The running gear of a tracked robot needs an outer cover that keeps hoses and stones off its springs and pivots. It mounts on a flat beam with five M6 screws through spacers 8 mm long. From the floor under the robot's middle, the screws lie at (−516, 318), (25, 330), (405, 353), (484, 252) and (−455, 252) mm, lengthwise and up. Bolt heads on the beam stand up to 5.5 mm out. The cover must stay inside the running belt, whose inner line passes round end wheels of 88 mm radius at (±700, 320) and road wheels of 85 mm radius, the outermost at (±530, 112), and over rollers of 38 mm radius at (−540, 400), (−160, 435) and (120, 435). The belt's outer edge lies 10 mm out from the beam. It carries no drive load, but it gets mud, water and knocks. Two go on each robot, 120 a year.

This is a flat cover with no load to carry, so I cut it by laser from 2 mm aluminium 5052 sheet. On its 8 mm spacers it clears the bolt heads by 2.5 mm, and its outer face comes level with the belt's edge. Only the screw heads stand proud.

The outline is about 1.49 m long. It follows the inside of the belt with large rounded corners, so the moving rubber has no point to catch on. The rear part of the lower edge runs 198 mm above the floor, at the tops of the road wheels, and leaves them open to shed mud. The front dips to about 147 mm.

A stripe, 26 mm high, is painted over the powder coat in the beam's colour, on the outer face. The same sheet is turned over for the other side of the robot, so 60 plates a year get the stripe on one face and 60 on the other. A long narrow cut-out would show the beam itself, but it makes the plate too weak for knocks: below it is left a strip only 14 mm high and 2 mm thick, about 850 mm long, with no screw in it. Some 120 N from a stone under its middle bends such a strip for good, and a hose can hook it and pull it out past the belt's edge. Left whole, the sheet is some 200 mm high there, and the same stone puts only about 2 MPa in it. A hose caught behind the lower edge can still spring it outward, as no screw is near the middle of that edge, but it has to pull far harder. The five holes are 6.6 mm, which takes up small errors between plate and beam. The edges are deburred, because hands meet them, and the plate is powder coated.

The part in build123d (millimetres):

```python
"""Side plate."""

import math
from build123d import *

CLEAR = {3: 3.4, 4: 4.5, 5: 5.5, 6: 6.6, 8: 9, 10: 11, 12: 13.5, 16: 18}
PLATE_T = 2
PLATE_OUTLINE = [(-770, 320, 65), (-742, 388, 55), (-354, 417, 900), (177, 419, 900), (712, 392, 70), (732, 305, 60), (660, 198, 60), (-224, 198, 300), (-440, 147, 200), (-655, 150, 70)]
# The stripe is painted on, not cut, on the outer face: z = 2 on the robot's left, z = 0 on its right; its corners: (-600, 268), (-562, 298), (-516, 238), (655, 238), (632, 212), (-545, 212)
PLATE_SCREWS = [(-516, 318), (25, 330), (405, 353), (484, 252), (-455, 252)]
UP = (Align.CENTER, Align.CENTER, Align.MIN)


def outline(*points, plane=Plane.XY):
    """A closed sketch through (x, y); a third number rounds that corner, or chamfers it if negative."""
    ring = []
    for before, here, after in zip(points[-1:] + points[:-1], points, points[1:] + points[:1]):
        corner, size = Vector(*here[:2]), here[2] if len(here) > 2 else 0
        a, b = (Vector(*before[:2]) - corner).normalized(), (Vector(*after[:2]) - corner).normalized()
        half = math.radians(a.get_angle(b)) / 2
        back = size / math.tan(half) if size > 0 else -size
        crown = corner + (a + b).normalized() * (size / math.sin(half) - size) if size > 0 else None
        ring.append((corner + a * back, crown, corner + b * back))
    with BuildSketch(plane) as sketch:
        with BuildLine():
            for (start, crown, end), following in zip(ring, ring[1:] + ring[:1]):
                if crown is not None:
                    ThreePointArc(start, crown, end)
                elif start != end:
                    Line(start, end)
                if (following[0] - end).length > 1e-6:
                    Line(end, following[0])
        make_face()
    return sketch.sketch


def drill(points, d, depth=None, plane=Plane.XY):
    """Holes at points of a plane: right through, or blind against its normal."""
    with Locations(*[plane.location * Pos(x, y, 0 if depth is None else -depth) for x, y in points]):
        Cylinder(d / 2, 4000 if depth is None else depth, align=Align.CENTER if depth is None else UP, mode=Mode.SUBTRACT)


with BuildPart() as plate:
    extrude(outline(*PLATE_OUTLINE[::-1]), PLATE_T)
    drill(PLATE_SCREWS, CLEAR[6])

result = plate.part
```
